- Gives grip and some cushioning to a driven wheel on hospital vinyl; it must leave no marks.
- Rim: 134 mm across and 22 wide. Round its middle runs a groove 1.5 deep, 6 wide at the bottom, with 45° sides. Glue is allowed.
- Axle height: 75 mm above the floor, which fixes the rolling diameter.
- The wheel well leaves 3 mm beside the tyre's inner face.
- Load: 35 N standing, 70 N when the robot rocks to one side.
- Traction: 9.4 N on a ramp while only 25 N presses the tyre down.
- Crosses 10 mm sills, often aslant; turns on the spot.
- 80 a year.

The ramp asks for a grip of 9.4 / 25 = 0.38, which rubber gives on dry vinyl and a hard plastic tread may not. I use a non-marking natural rubber, pressed in a simple two-part mould.

The axle height makes the outside 150 mm, so there are 8 mm of rubber over the rim to soften sills. The tyre is as wide as the rim, 22 mm. Its outer edges are rounded to 5 mm, which leaves 12 mm of flat tread and no sharp corner for a sill met aslant.

A ridge inside fills the rim's groove and stops the tyre walking sideways in turns, even if the glue lets go in places. Fitting stretches it from 131 to 134 mm, about 2 %. The mould parts in the middle plane, through the ridge's crest, so both 45° flanks release freely.

CAD program (CadQuery, mm):

```python
"""Tyre."""

import cadquery as cq

WHEEL_D = 150
TYRE_W = 22
RIM_D = 134
BEAD_W = 6
BEAD_H = 1.5
TYRE_R = 5


def turned(profile):
    """A body of revolution about z through (diameter, z)."""
    return (
        cq.Workplane("XZ")
        .polyline([(d / 2, z) for d, z in profile])
        .close()
        .revolve(360, (0, 0), (0, 1))
    )


tyre = turned([(RIM_D, -TYRE_W / 2), (WHEEL_D, -TYRE_W / 2), (WHEEL_D, TYRE_W / 2), (RIM_D, TYRE_W / 2), (RIM_D, BEAD_W / 2 + BEAD_H),
               (RIM_D - 2 * BEAD_H, BEAD_W / 2), (RIM_D - 2 * BEAD_H, -BEAD_W / 2), (RIM_D, -BEAD_W / 2 - BEAD_H)])
tyre = tyre.edges(cq.selectors.RadiusNthSelector(-1)).fillet(TYRE_R)

result = tyre
```
